Design the upright that guides a palletizing robot's lift. It stands on a 15 mm floor plate and carries two size 35 rails, 34 mm wide and 1105 mm long, 296 mm apart between centres, with their tops 1290 mm above the floor. Each rail has ten M8 screws at 115 mm pitch, the first 35 mm from its end. An electric cylinder, 95 mm square and 1110 mm high, stands centrally with its axis 88 mm behind the rail seats. The floor plate is 560 mm wide and reaches 172 mm in front of the seats and 348 mm behind. The carriage's head, 80 mm wide, reaches back over the upright to the cylinder's rod, and its underside comes down to 1370 mm above the floor. The stretched arm tilts the rails with 1.7 kNm, and its turning joint twists them with up to 900 Nm. It works indoors in packing halls; 500 a year.

The rails need a wide, straight face and the cylinder needs room behind it, so I fold a channel round the cylinder: 420 mm wide, 230 mm deep, in 10 mm stainless 304, laser-cut and bent.

The weakest section under the full moment is at the 170 mm wide lower window. With about 37 × 10⁶ mm⁴ there, 1.7 kNm gives 1.7 × 10⁶ × 148 / (37 × 10⁶) = 7 MPa, so stiffness governs. The two windows take out about 8 kg. The side walls taper to 70 mm depth over the top 200 mm. A notch in the front's top edge, 170 mm wide and 22 mm deep, leaves 1370 − (1290 − 22) = 102 mm under the carriage's head, room for a hand.

Bent and welded sheet is not flat enough for rails. Two beds, 1.5 mm deep, are therefore milled after welding, which leaves 8.5 mm for the M8 threads. One rail lies against its bed's edge and sets the direction. The other has 2 mm free on each side and is aligned to it.

The open back makes the channel soft in twist, and sway under the 900 Nm must be tested.

The model, in FreeCAD:

```python
"""Column."""

import math

import FreeCAD as App
import Part
from FreeCAD import Vector

EDGE = 0.5

RAIL_GAUGE = 296
RAIL = (34, 29)
RAIL_PITCH = 115
RAIL_SCREW_D, RAIL_SCREW_COUNT = 8, 10
RAIL_END = 35
RAIL_BED = 1.5
BED_ROOM = 4
BED_END = 15
COLUMN_SHEET, COLUMN_BEND, COLUMN_WIDTH, COLUMN_DEPTH, COLUMN_TOP = 10, 15, 420, 230, 1290
COLUMN_WINDOWS, COLUMN_WINDOW = ((300, 780), (1040, 1215)), 110
RAIL_LENGTH = 2 * RAIL_END + (RAIL_SCREW_COUNT - 1) * RAIL_PITCH
FLOOR_PLATE = 15


def rounded_box(x, y, length, width, radius, bottom, top):
    """A box centred on (x, y), with its upright edges rounded."""
    box = Part.makeBox(length, width, top - bottom, Vector(x - length / 2, y - width / 2, bottom))
    upright = [e for e in box.Edges if abs(e.Vertexes[0].Z - e.Vertexes[1].Z) > 1e-6]
    return box.makeFillet(radius, upright)


def bed_centres():
    """Across the lift: the master side's bed has its room outward only, the other on both sides."""
    return [(RAIL_GAUGE + BED_ROOM) / 2, -RAIL_GAUGE / 2]


def rail_levels():
    return [COLUMN_TOP - RAIL_END - k * RAIL_PITCH for k in range(RAIL_SCREW_COUNT)]


def column_holes():
    depth = COLUMN_SHEET - RAIL_BED
    return [
        Part.makeCylinder(RAIL_SCREW_D / 2, depth + 2 * EDGE,
                          Vector(z, side * RAIL_GAUGE / 2, -RAIL_BED + EDGE), Vector(0, 0, -1))
        for side in (1, -1) for z in rail_levels()
    ]


def column_fold():
    """x is the height above the floor."""
    outside = COLUMN_SHEET + COLUMN_BEND
    half = COLUMN_WIDTH / 2
    edge, inner = half - outside, half - COLUMN_SHEET

    def point(y, z):
        return Vector(FLOOR_PLATE, y, z)

    def line(a, b):
        return Part.LineSegment(point(*a), point(*b)).toShape()

    def bend(a, b, side, radius):
        r = radius * math.sqrt(0.5)
        return Part.Arc(point(*a), point(side * (edge + r), -outside + r), point(*b)).toShape()

    section = Part.Wire([
        line((-half, -COLUMN_DEPTH), (-half, -outside)),
        bend((-half, -outside), (-edge, 0), -1, outside),
        line((-edge, 0), (edge, 0)),
        bend((edge, 0), (half, -outside), 1, outside),
        line((half, -outside), (half, -COLUMN_DEPTH)),
        line((half, -COLUMN_DEPTH), (inner, -COLUMN_DEPTH)),
        line((inner, -COLUMN_DEPTH), (inner, -outside)),
        bend((inner, -outside), (edge, -COLUMN_SHEET), 1, COLUMN_BEND),
        line((edge, -COLUMN_SHEET), (-edge, -COLUMN_SHEET)),
        bend((-edge, -COLUMN_SHEET), (-inner, -outside), -1, COLUMN_BEND),
        line((-inner, -outside), (-inner, -COLUMN_DEPTH)),
        line((-inner, -COLUMN_DEPTH), (-half, -COLUMN_DEPTH)),
    ])
    sheet = Part.Face(section).extrude(Vector(COLUMN_TOP - FLOOR_PLATE, 0, 0))

    # the legs slope back towards the top
    high = Vector(COLUMN_TOP, -half - 1, -outside - 45)
    low = Vector(COLUMN_TOP - 200, -half - 1, -COLUMN_DEPTH)
    over = (high - low) * 0.25
    a, b = high + over, low - over
    slope = Part.Face(Part.makePolygon([a, b, Vector(a.x, a.y, b.z), a]))
    cuts = [slope.extrude(Vector(0, COLUMN_WIDTH + 2, 0))]

    for low, high in (*COLUMN_WINDOWS, (COLUMN_TOP - 22, COLUMN_TOP + 50)):
        width = COLUMN_WINDOW + 60 * (low != COLUMN_WINDOWS[1][0])
        cuts.append(rounded_box((low + high) / 2, 0, high - low, width, 12, -COLUMN_SHEET - 1, 1))
    return sheet.cut(cuts)


def make_column():
    column = column_fold()
    beds = [
        rounded_box(COLUMN_TOP, -y, 2 * (RAIL_LENGTH + BED_END), RAIL[0] + BED_ROOM, 10, -RAIL_BED, 1)
        for y in bed_centres()
    ]
    column = column.cut(beds)
    return column.cut(column_holes()).removeSplitter()


result = make_column()
Part.show(result)
```
